Body panel for the back of an automatic vehicle, round both corners. Heights from the floor, widths from the centre line, mm. The body is 1,460 wide. Side covers end 160 ahead of the rear face. Keep between the bumper's top at 145 and a guard at 567. Inside, the frame's rear rail begins 10 ahead of the rear face, with its top at 160, and a drive chain crosses the height of the panel's top edge 28 ahead of that face; folds must clear both.

Two posts have M6 bosses whose faces touch the panel's inside at each flank, 55 ahead of the rear face, 250 and 500 high.

It carries:
- lamps at ±525, 450 high: 13 mm spigot, M5 threads 65 to each side;
- sensors with 22 mm barrels at 0 and ±525, 238 high;
- a charging block, 200 × 150, centred 430 high: M5 threads at ±88 across and ±63 up and down, live parts behind within 125 × 85.

The charger presses on the block with 200 N. 40 a year.

One sheet wraps the whole back, so there is no seam at the corners, where knocks come. It is 2 mm DC01, laser-cut with all its holes and folded at both corners to a 20 mm inside radius. The flanks run 157 forward and leave a 3 mm seam.

A flat sheet 1,460 wide would give under the charger's 200 N. The top and bottom edges therefore fold in 22 mm over the middle 1,280, and stop short of the corners so that both folds can be made.

The opening for the charging block is 150 × 110. It clears the live parts by at least 12 mm and still leaves the block a border 20 to 25 wide to bear on. Lamps get a 14 mm hole and two of 5.5; sensors get 22.3.

Four 8 mm holes in the flanks meet the M6 bosses and take up the frame's welding tolerance.

CAD program (build123d, mm):

```python
"""Rear cover."""

from build123d import *

WIDTH, LENGTH = 1460, 1900
HALF = WIDTH / 2
SKIN, CORNER_R = 2, 20  # covers, and the inside radius of their upright corners
SKIRT_Z = 162
CABINET_D = 160
REAR_SEAM = 1740
SEAM = 3
EDGE_BREAK = 0.3  # large sheets that hands meet are brushed before they are folded and coated; with edge=0 a sheet is as the laser leaves it
COVER_FLANGE, FLANGE_HALF = 22, HALF - 90  # stiffens the free edges of the end covers
LAMP_X = 525
LAMP_SCREWS = 130
REAR_LAMP_Z = 450
SONAR_X = (-LAMP_X, 0, LAMP_X)
SONAR_Z = 238
BUTTON_HOLE = 22.3  # IEC 60947-5-1 panel hole
CROSS_Y = (590, 1490)
POST = 60
POST_Y = (CABINET_D + POST / 2, CROSS_Y[0], 1845)
DECK_Z = 563
BOSS_Z = (250, 500)
CHARGE_Z = 430
CHARGE_W = 200
CHARGE_H = 150
CHARGE_SCREWS = [(u * (CHARGE_W / 2 - 12), v * (CHARGE_H / 2 - 12)) for u in (-1, 1) for v in (-1, 1)]
CLEAR = {3: 3.4, 4: 4.5, 5: 5.5, 6: 6.6, 8: 9, 10: 11, 12: 13.5, 14: 15.5, 16: 17.5, 20: 21}
WIDE = {4: 5.5, 5: 6.6, 6: 8, 8: 12}  # holes that take up the tolerance of a weldment or a fold
X, Y, Z = Vector(1, 0, 0), Vector(0, 1, 0), Vector(0, 0, 1)
CUT = Mode.SUBTRACT
SIDES = (-1, 1)


def at(x, y, z, way=Z, across=None):
    """A place whose z points along way."""
    return Plane((x, y, z), x_dir=across or (Z if abs(way.X) > 0.9 else X), z_dir=way).location


def folded(points, t, r):
    """Section of a folded sheet: one face runs through the points, the metal lies to its left, r is the inside radius."""
    face = [Vector(*p) for p in points]
    ways = [(b - a).normalized() for a, b in zip(face, face[1:])]
    lefts = [Z.cross(w) for w in ways]
    mitres = [lefts[0], *((a + b) / (1 + a.dot(b)) for a, b in zip(lefts, lefts[1:])), lefts[-1]]
    back = [p + m * t for p, m in zip(face, mitres)]
    with BuildSketch() as section:
        Polygon(*face, *back[::-1], align=None)
        for p, q, a, b in zip(face[1:], back[1:], ways, ways[1:]):
            inner, outer = (q, p) if a.cross(b).Z > 0 else (p, q)
            fillet(section.vertices().sort_by_distance(inner)[0], r)
            fillet(section.vertices().sort_by_distance(outer)[0], r + t)
    return section.sketch


def cut_edges(sheet):
    """The edges of a sheet's outline and cut-outs, on both faces and round its bends."""
    faces = sheet.faces().sort_by(SortBy.AREA)
    skin = faces[-2:]
    for face in skin:
        skin.extend([other for other in faces if other not in skin
                     and any(face.normal_at(e @ 0.5).dot(other.normal_at(e @ 0.5)) > 0.99 for e in set(face.edges()) & set(other.edges()))])
    rims = [e for face in skin for e in face.edges() if not e.is_closed]
    return [e for e in rims if rims.count(e) == 1]


def flanged(plan, low, high, edges, way=1):
    """An upright cover from its plan; at the heights in edges a flange is folded along way times y, between two reliefs."""
    with BuildPart() as cover:
        extrude(Plane.XY.offset(low) * plan, high - low, dir=Z)
        for z in edges:
            up = 1 if z == low else -1
            with Locations((0, 0, z)):
                Box(2 * (FLANGE_HALF + SKIN), 4 * SKIN, 5 * SKIN, mode=CUT)
            extrude(Plane.YZ * folded([(0, z + up * 5 * SKIN), (0, z), (way * COVER_FLANGE, z)][::up * way], SKIN, SKIN), FLANGE_HALF, both=True)
    return cover.part


def wrap(depth):
    """Plan of a cover that turns both corners of the body."""
    return folded([(-HALF, depth), (-HALF, 0), (HALF, 0), (HALF, depth)], SKIN, CORNER_R)


def lamp_holes(lamp_z):
    """What the lamps and the ultrasonic sensors need in an end cover."""
    with BuildSketch(Plane.XZ) as holes:
        for s in SIDES:
            with Locations((s * LAMP_X, lamp_z)):
                Circle(14 / 2)
                with GridLocations(LAMP_SCREWS, 0, 2, 1):
                    Circle(CLEAR[5] / 2)
        with Locations(*[(x, SONAR_Z) for x in SONAR_X]):
            Circle(BUTTON_HOLE / 2)
    return holes.sketch


edge = EDGE_BREAK

edges = SKIRT_Z, DECK_Z - 1
with BuildPart() as cover:
    add(flanged(wrap(LENGTH - REAR_SEAM - SEAM), *edges, edges))
    extrude(lamp_holes(REAR_LAMP_Z), SKIN, dir=Y, mode=CUT)
    with BuildSketch(Plane.XZ):
        with Locations((0, CHARGE_Z)):
            RectangleRounded(CHARGE_W - 50, CHARGE_H - 40, 8)
            with Locations(*CHARGE_SCREWS):
                Circle(CLEAR[5] / 2)
    extrude(amount=-SKIN, mode=CUT)
    with Locations(*[at(0, LENGTH - POST_Y[2], z, X) for z in BOSS_Z]):
        Hole(WIDE[6] / 2)
    if edge:
        chamfer(cut_edges(cover.part), edge)

result = cover.part
```
